The base of a freezer unit is a shallow pan that catches condensation and spilt mix. Cables come up through a hole in that pan, with live electrics below. This part keeps the water out of the hole.

- The pan's floor is 3 mm stainless sheet; its rim is 20 mm high.
- The cable hole is 44 mm across, lined with a rubber grommet whose flange is 48 across and 2 high.
- The grommet is fitted last, from above.
- If the pan's drain blocks, water must run over the rim before it reaches the cables.
- No load but a bundle of cables leaning on it.
- Cold, wet, sometimes milky; it is never taken out.
- 120 a year.

A plain ring round the hole is all it takes, as long as it is higher than the pan's rim. I make it 30 mm, so a blocked pan spills over its 20 mm rim with 10 mm still in hand.

The grommet's flange sets the bore. Stainless tube of 54 × 1.5 mm has a bore of 51, which leaves 1.5 mm all round the flange, enough to press the grommet in after welding.

The tube is sawn to length and welded to the pan's floor all the way round, since a stitched seam would leak. Using 304 like the floor avoids a rusting joint, and the ring is passivated together with the finished weldment. It needs no holes and no bends.

The cables lean on the top edge, and a square one, fresh from the saw, can cut into their sheaths. So I round it to 0.5 mm, inside and outside, which leaves 0.5 mm of the 1.5 mm wall flat and the ring's height at 30 mm. Both ends are deburred and the top edge is rounded before the ring is welded in, while all of it is within easy reach.

CAD program (CadQuery, mm):

```python
"""Pan collar. Keeps the pan's water out of the cable way."""

import cadquery as cq

SHEET = 1.5
COLLAR_D = 54
COLLAR_H = 30
EDGE_R = 0.5  # the cables lean on the top edge

result = (
    cq.Workplane("XY")
    .circle(COLLAR_D / 2)
    .circle(COLLAR_D / 2 - SHEET)
    .extrude(COLLAR_H)
    .faces(">Z")
    .edges()
    .fillet(EDGE_R)  # inside and outside
)
```
